In a camera gimbal each of two axes runs on a motor at one end and on this stub axle at the other, so twenty are made a year. It screws into an aluminium link that has a 10.5 mm pilot bore 2 mm deep, then an M10 × 0.5 thread, and it runs in a 10 × 19 × 5 mm ball bearing whose near face lies 4 mm from the link's seat. The bearing must be free to float 1 mm each way on it, under up to 144 N across the axis. Up to three leads, 1.2 to 1.6 mm thick, are fed through the axle with their JST SH plugs, of up to four ways, on, and then twist by up to 35° as the gimbal moves.

The plugs set a 7.5 mm bore, and the bearing allows 10 mm outside, so little wall is left. Stainless 303 is strong enough for that, turns well and keeps a bright journal without plating.

It starts as 12 mm hexagon bar, and the 3 mm collar keeps the flats for a spanner. The 9.99 mm journal is 7 mm long, the bearing's 5 mm plus 1 mm of float at each end.

A 10.49 mm pilot centres the axle, because a thread alone would not; the collar seats metal on metal at 3 N m. Behind the pilot come a relief and 3.5 mm of thread.

The relief, 9.3 mm across, is the thinnest place with 0.9 mm of wall. Tightening pulls about 1.5 kN over 24 mm², 63 MPa, and the side load adds up to about 30 MPa. Both mouths of the bore are eased by 0.3 mm, since the leads twist there.

The model, in CadQuery:

```python
"""Axle. A hollow stub: M10 x 0.5 thread, relief, pilot, a hexagon collar that seats at z = 0 with 3 N m, and the journal."""

import math

import cadquery as cq

BEARING_BORE = 10
BEARING_W = 5
AXLE_BORE, AXLE_PLAY, AXLE_FLOAT, AXLE_KEY, AXLE_COLLAR, AXLE_EDGE = 7.5, 0.01, 1, 12, 3, 0.3
AXLE_THREAD = 3.5
RELIEF_D = 9.3
RELIEF_W = 1
PILOT_D = 10.5
AXLE_PILOT = 1.5
AXLE_D, AXLE_SHANK, AXLE_JOURNAL = BEARING_BORE - AXLE_PLAY, AXLE_PILOT + RELIEF_W + AXLE_THREAD, BEARING_W + 2 * AXLE_FLOAT


def turned(*points):
    """A half section of (radius, z) points, revolved about Z."""
    return cq.Workplane("XZ").polyline(points).close().revolve(360, (0, 0), (0, 1))


r, pilot, relief, edge = AXLE_D / 2, (PILOT_D - AXLE_PLAY) / 2, RELIEF_D / 2, AXLE_EDGE
tip, run_out, top = -AXLE_SHANK, AXLE_THREAD - AXLE_SHANK, AXLE_COLLAR + AXLE_JOURNAL

axle = (
    cq.Workplane("XY")
    .polygon(6, AXLE_KEY / math.cos(math.pi / 6))
    .extrude(AXLE_COLLAR)
    .union(turned((0, tip), (r - edge, tip), (r, tip + edge), (r, run_out), (relief, run_out), (relief, -AXLE_PILOT), (pilot - edge, -AXLE_PILOT), (pilot, edge - AXLE_PILOT),
                  (pilot, 0), (r, 0), (r, top - edge), (r - edge, top), (0, top)))
    .faces(">Z")
    .workplane(origin=(0, 0, 0))
    .hole(AXLE_BORE)
)
# The bore's mouths are eased, since the leads twist in them
axle = axle.faces("<Z or >Z").edges(cq.selectors.RadiusNthSelector(0)).chamfer(edge)

result = axle
```
